A spotlight hangs from this piece, which turns in the adapter above and carries the tilt hinge below, with a 3.8 mm sleeve of wires running down inside and out in front of the hinge. Heights are from the tilt axis: the adapter's bearing has a 10.2 bore from 35 to 43.5 and rubs on a shoulder at its lower end; above it come a keyed washer 1.5 thick, a spring washer of 0.5 and an M10×1 nut of 3. A push-in bush for a 5.6 hole sits in the top of the bore and keeps the wires off its rim. The hinge tongue is 6.7 thick, gives or takes 0.2, and needs stops 4.2 above the axis; an M3×10 screw with an 8 mm disc spring draws it to one side with 357 N. The tongue's foot, Ø10.5, swings round the lower end of this piece, 6.8 from the axis. Expect 100 N of pull and 25 N sideways at up to 125 below the axis. Quantity: 100,000 a year.

A long bore, a fork and a threaded end in one slim piece suit die-cast zinc. The thread, pivot hole and slot are machined afterwards. The body is Ø12.7 and steps to a Ø10 spigot, which leaves the shoulder. There the sideways push makes 25 × 160 = 4 N·m, or 44 MPa in the hollow section.

The slot is 7 wide, so a thick tongue still enters. Its roof, 4.2 above the axis, is the stop for both ends of the tilt. The screw passes through one cheek, under a sunk seat for the disc spring, and ends in a blind hole in the other, which shows no screw.

The bore narrows from 5.6 to 5.0 at height 26, since cores from both ends need draft. Above the hinge it curves out through the front on a 4 mm radius, so the wires slide over no edge. Two flats, 7.6 apart, key the washer.

CAD program (CadQuery, mm):

```python
"""Stem."""

import cadquery as cq

BOSS_H = 2.5
COLLAR_H = 0.5
PLAY = 0.25
FIT = 0.15
BEARING_TOP = 5.5
PIVOT_DROP = 38
STEM_D, STEM_END, STEM_END_R = 12.7, 6, 5
SLOT_W, SLOT_ROOF, WIREWAY_W, WIREWAY_TOP = 7, 4.2, 4.6, 5
STEM_BORE, BORE_WAIST, WAIST_Z, WIREWAY_R = 5.6, 5, 26, 4
SPIGOT_D = 10
SPIGOT_FLATS = 7.6
FLATS_L = 6
LEAD_IN = 0.6
PIVOT_CLEAR = 3.1
PIVOT_SEAT_D = 8.4
PIVOT_SEAT_Y = 4.8
PIVOT_FLOOR = 5.2
SHOULDER_Z = PIVOT_DROP - BOSS_H - COLLAR_H
STEM_TOP = PIVOT_DROP + BEARING_TOP - PLAY + FLATS_L
TONGUE_T = 6.7
SLOT_Y = (TONGUE_T - SLOT_W) / 2


def turned(profile):
    """A solid of revolution about z from (radius, z) corners."""
    return cq.Workplane("XZ").polyline(profile).close().revolve(360, (0, 0, 0), (0, 1, 0))


def stem_outside():
    stem = (
        cq.Workplane("XY", origin=(0, 0, -STEM_END))
        .circle(STEM_D / 2)
        .extrude(STEM_END + SHOULDER_Z)
        .faces("<Z")
        .edges()
        .fillet(STEM_END_R)
    )
    # Spigot, and the seat of the disc spring on the far cheek
    spigot = cq.Workplane("XY").circle(SPIGOT_D / 2).extrude(STEM_TOP)
    seat = (
        cq.Workplane("ZX", origin=(0, PIVOT_SEAT_Y, 0))
        .circle(PIVOT_SEAT_D / 2)
        .extrude(STEM_D / 4, taper=-10)
    )
    return stem.union(spigot).faces(">Z").edges().chamfer(LEAD_IN).cut(seat)


def spigot_flats():
    # What is taken off the spigot to key the stop washer
    return (
        cq.Workplane("XY", origin=(0, 0, STEM_TOP - FLATS_L))
        .rarray(1, SPIGOT_FLATS + 2, 1, 2)
        .rect(STEM_D, 2)
        .extrude(FLATS_L + 1)
    )


def stem_wireway():
    # The bore, which bends out through the front above the pivot with no edge for the wires to slide on
    r, bend_z = STEM_BORE / 2, WIREWAY_TOP + WIREWAY_R
    bend_x = r + WIREWAY_R - FIT
    front = cq.Workplane("XY").box(2 * STEM_D, 2 * STEM_D, 4 * STEM_D, centered=(False, True, True))
    way = (
        cq.Workplane("XY", origin=(0, 0, bend_z))
        .center(r - FIT - WIREWAY_W, 0)
        .slot2D(2 * WIREWAY_W, WIREWAY_W)
        .revolve(
            90,
            (bend_x - (r - FIT - WIREWAY_W), 0, 0),
            (bend_x - (r - FIT - WIREWAY_W), -1, 0),
        )
        .intersect(front)
    )
    bore = turned([(0, 0), (r, 0), (BORE_WAIST / 2, WAIST_Z), (r, STEM_TOP), (0, STEM_TOP)])
    return way.union(bore)


# Slot; its roof stops the spotlight level and pointing down
slot = cq.Workplane("XY", origin=(0, SLOT_Y, -STEM_END)).box(
    STEM_D, SLOT_W, STEM_END + SLOT_ROOF, centered=(True, True, False)
)

# The pivot screw turns in the far cheek, and its tip in a blind hole of the near one
pivot = cq.Workplane("XZ", origin=(0, -PIVOT_FLOOR, 0)).circle(PIVOT_CLEAR / 2).extrude(-STEM_D)

result = stem_outside().cut(spigot_flats()).cut(stem_wireway()).cut(slot).cut(pivot)
```
